A video processor in a camera drone gives off 2 W and must pass it to a cast aluminium belly plate. Please design what goes between them. The hot area of the processor is 15 × 15 mm. Facing it is a flat raised pad on the plate, about 15.6 mm square with corners rounded to 0.8 mm. With the plate screwed on, the two faces stand 1.1 mm apart, give or take 0.3 mm. The processor sits on a 1.2 mm circuit board that mustn't be bent by the pressure. The piece is stuck to the plate before assembly. Air may reach 40 °C. Yearly need: 100,000.

The gap can be 1.4 mm wide, too much for thermal grease, so this is a soft heat-conducting silicone pad, die cut from sheet.

It is 15 × 15 mm, the size of the hot area, and stays within the raised pad. Its corners are rounded to 1 mm, so that they don't peel.

Free thickness is 1.5 mm. At the nominal gap it is squeezed by 0.4 mm, or 27 %, and at the widest gap of 1.4 mm it still touches both faces, provided that the sheet is thick enough. Such sheet is usually sold to ±10 %, and at 1.35 mm it would leave 0.05 mm of air, which costs another 2 × 0.00005/(0.027 × 0.000225) ≈ 16 K. So the order must set a least thickness of 1.45 mm. The next usual sheet, 2 mm, would always touch, but at the narrowest gap of 0.8 mm it would be squeezed by 60 % instead of 47 % and press harder on the board.

With a usual 3 W/m K, the pad costs 2 × 0.0011/(3 × 0.000225) ≈ 3 K, which is small beside the plate's own rise.

The part in build123d (millimetres):

```python
"""Gap pad."""

import math
from build123d import *

CUT = Mode.SUBTRACT


def cos(a):
    return math.cos(math.radians(a))


def tan(a):
    return math.tan(math.radians(a))


def corners(points):
    """Each corner of a closed outline with the directions in and out and its radius."""
    spots = [Vector(p[0], p[1]) for p in points]
    for k, p in enumerate(points):
        here = spots[k]
        yield here, (here - spots[k - 1]).normalized(), (spots[(k + 1) % len(spots)] - here).normalized(), p[2] if len(p) > 2 else 0


def outline(points, z=0.0):
    """A closed wire through (x, y) or (x, y, corner radius)."""
    bends, up = [], Vector(0, 0, z)
    for here, a, b, r in corners(points):
        half = a.get_angle(b) / 2
        back = r * tan(half)
        middle = here + (b - a).normalized() * (r / cos(half) - r) + up if back > 1e-6 else None
        bends.append((here - a * back + up, middle, here + b * back + up))
    edges = []
    for (start, middle, end), following in zip(bends, [*bends[1:], bends[0]]):
        if middle is not None:
            edges.append(Edge.make_three_point_arc(start, middle, end))
        if (following[0] - end).length > 1e-6:
            edges.append(Edge.make_line(end, following[0]))
    return Wire(edges)


def oblong(x0, x1, y0, y1, r=0):
    return [(x0, y0, r), (x1, y0, r), (x1, y1, r), (x0, y1, r)]


def plate(points, thickness, *drillings):
    """A flat piece with its holes; each drilling is (diameter, places)."""
    with BuildPart() as part:
        with BuildSketch():
            add(Face(outline(points)))
            for d, places in drillings:
                with Locations(*places):
                    Circle(d / 2, mode=CUT)
        extrude(amount=thickness)
    return part.part


CHIP = 15
IMU = (12, 5)
GAP_PAD_FREE = 1.5
GAP_PAD_OUTLINE, IMU_PAD_OUTLINE = (oblong(-side / 2, side / 2, -side / 2, side / 2, 1) for side in (CHIP, IMU[0]))

result = plate(GAP_PAD_OUTLINE, GAP_PAD_FREE)
```
